- A screw point on a foam floor inside a drone, for equipment plates that have to come out again.
- Twelve per aircraft, 4,800 a year.
- Datum: screw axis on the foam floor, z up.
- The floor has a glue groove 25 mm wide and 1.5 mm deep. It ends 6.5 mm outboard of the axis.
- The equipment plate's underside is at z 8.5. Plates are 1.6 or 3 mm thick.
- Screws: 2.2 x 9.5 mm tapping.
- Worst load: 0.9 kg on four points in a 10 g landing, 22 N each, possibly upward on the rebound.
- The foam fails at about 0.2 MPa.
- It's glued blind while hanging from its plate, so it needs about 0.5 mm of room to shift.

The glue joint to the foam decides the size. A foot of 11.8 x 23.8 mm has 280 mm², so 22 N makes 0.08 MPa against the foam's 0.2. A round foot of 10 mm would have 79 mm² and reach 0.28 MPa. The foot also stays about 0.6 mm clear of each wall of its groove, so the plate, not the foam, decides where the boss ends up.

The boss is 10 mm high: 1.5 mm sunk in the foam and 8.5 mm above. The post is 5.4 mm across at the bottom, with a 1.7 mm hole 8.5 mm deep. Through the thinnest plate the screw reaches 7.9 mm, so it doesn't bottom.

Two crossed ribs, 1.2 mm thick at the foot, carry the load from the post out to the ends of the thin foot. At 4,800 a year it's a moulding, in ABS, which glues well and holds a tapping screw. Post and ribs taper upward for a two-part mould.

The part in CadQuery (millimetres):

```python
"""Screw boss. Here z = 0 is the underside of the foot, 1.5 mm below the foam floor."""

import math
import cadquery as cq

WALL = 1.5
PILOT = 1.7
BOSS = 10
BOSS_FOOT = (12, 24)
DRAFT = 1


def pin(d, start, end, draft=0):
    """A round from start to end that narrows by draft."""
    top = d / 2 - (end - start) * math.tan(math.radians(draft))
    return (
        cq.Workplane("XZ")
        .polyline([(0, start), (d / 2, start), (top, end), (0, end)])
        .close()
        .revolve(360, (0, 0), (0, 1))
    )


boss = (
    cq.Workplane("XY")
    .box(BOSS_FOOT[0] - 0.2, BOSS_FOOT[1] - 0.2, WALL, centered=(True, True, False))
    .edges("|Z")
    .fillet(1)
    .union(pin(5.4, WALL, BOSS, DRAFT))
)
for turn, foot in zip((0, 90), BOSS_FOOT):
    rib = (
        cq.Workplane("XY", origin=(0, 0, WALL))
        .rect(foot - 1, 1.2)
        .workplane(offset=BOSS - 2 - WALL)
        .rect(4.4, 0.95)
        .loft(ruled=True)
    )
    boss = boss.union(rib.rotate((0, 0, 0), (0, 0, 1), turn))
boss = boss.cut(pin(PILOT, WALL, BOSS))

result = boss
```
